On top of a robot's column, a stereo camera of 90 × 25 × 25 mm with rounded ends looks forward and 10 degrees down, and needs a housing that holds and hides it. The housing stands on a flat cap; from the column's axis, two M4 screws come up through the cap 104 mm ahead and 40 mm to each side, and the camera's cable, whose plug passes a 14 mm hole, comes up 106 mm ahead on the middle line. A display's front face lies 146 mm ahead, its top level with the cap, and must stay out of the picture, as must anything within 35 degrees of the camera's axis. Two M3 threads, 5 mm deep and 45 mm apart, are in the camera's back. It works indoors, carries little but the camera's 72 g, and sells 100 times a year.

A hundred a year won't pay for a mould, and the shape is a hollow shell with a tilted pocket, so I print it in PETG, standing on its underside, then fill and paint it.

The camera's face must come out past the display. The hood's round nose, of 24 mm radius, reaches 170 mm ahead of the axis and brings the camera's face to about 165 mm, 19 mm in front of the display. The pocket follows the camera's outline with 0.5 mm all round, and its mouth flares at 35 degrees.

Behind the nose the hood is hollow, with 3 mm walls. The camera's screws go in from there, their heads on 5 mm of plastic, so M3 × 8 screws bite 3 mm and can't bottom. The cable leaves through a 14 mm hole between them.

Threads in printed plastic wear out, so two 12 mm high blocks at the foot take heat-set M4 inserts.

The part in CadQuery (millimetres):

```python
"""Camera hood. Stands on the top cap, with its round nose over the display; z = 0 is its underside."""

from math import cos, radians, sin
import cadquery as cq

HOOD_Y, HOOD_BACK, HOOD_H, HOOD_NOSE, HOOD_NOSE_R, HOOD_CORNER, HOOD_WALL = 95, 87, 50, (146, 26), 24, 16, 3
HOOD_SCREW = (104, 40)
CAMERA, CAMERA_AT, CAMERA_TILT, CAMERA_SCREW = (90, 25, 25), (140, 27), 10, 22.5
CAMERA_RECESS, CAMERA_FLARE = (96, 26), 35
MAST_HOLE = 14
CLEAR = {2.5: 2.9, 3: 3.4, 4: 4.5, 5: 5.5, 6: 6.6}
LEFT = (0, 1, 0)


def on_nose(angle):
    return (HOOD_NOSE[0] + HOOD_NOSE_R * cos(radians(angle)), HOOD_NOSE[1] + HOOD_NOSE_R * sin(radians(angle)))


HOOD_FEET = [(HOOD_SCREW[0], side * HOOD_SCREW[1]) for side in (-1, 1)]
CAMERA_PLACE = cq.Plane(
    origin=(CAMERA_AT[0], 0, CAMERA_AT[1]),
    xDir=LEFT,
    normal=(cos(radians(CAMERA_TILT)), 0, -sin(radians(CAMERA_TILT))),
)
CAMERA_FEET = [(-CAMERA_SCREW, 0), (CAMERA_SCREW, 0)]

foot = (HOOD_NOSE[0] - 3, 0)
hood = (
    cq.Workplane("XZ")
    .moveTo(*foot)
    .lineTo(HOOD_BACK, 0)
    .lineTo(HOOD_BACK, HOOD_H - HOOD_CORNER)
    .tangentArcPoint((HOOD_BACK + HOOD_CORNER, HOOD_H), relative=False)
    .lineTo(HOOD_NOSE[0], HOOD_H)
    .threePointArc(on_nose(20), on_nose(-50))
    .close()
    .extrude(HOOD_Y, both=True)
)
hollow = (
    cq.Workplane("XY")
    .box(38, 2 * (HOOD_Y - HOOD_WALL), 2 * HOOD_H, centered=(False, True, False))
    .edges("|Y")
    .fillet(HOOD_CORNER - HOOD_WALL)
    .translate((HOOD_BACK + HOOD_WALL, 0, -HOOD_H - HOOD_WALL))
)
hood = hood.cut(hollow)

feet = (
    cq.Workplane("XY")
    .pushPoints([(HOOD_BACK + 1, y) for _, y in HOOD_FEET])
    .box(42, 11, 12, centered=(False, True, False))
)
hood = hood.union(feet)
hood = hood.cut(cq.Workplane("XY").pushPoints(HOOD_FEET).circle(5 / 2).extrude(8))  # heat-set inserts M4

hood = hood.cut(cq.Workplane(CAMERA_PLACE).slot2D(CAMERA[0] + 1, CAMERA[1] + 1).extrude(HOOD_H))
recess = (
    cq.Workplane(CAMERA_PLACE)
    .workplane(offset=CAMERA[2] - 9)
    .slot2D(*CAMERA_RECESS)
    .extrude(HOOD_NOSE_R, taper=-CAMERA_FLARE)
)
hood = hood.cut(recess)

# Clearance holes for the camera's screws, and room for their heads behind
screw_seat = cq.Workplane(CAMERA_PLACE).workplane(offset=-5)
hood = hood.cut(screw_seat.pushPoints(CAMERA_FEET).circle(CLEAR[3] / 2).extrude(6))
hood = hood.cut(screw_seat.pushPoints(CAMERA_FEET).circle(7 / 2).extrude(-HOOD_H))
hood = hood.cut(cq.Workplane(CAMERA_PLACE).circle(MAST_HOLE / 2).extrude(-14))

result = hood
```
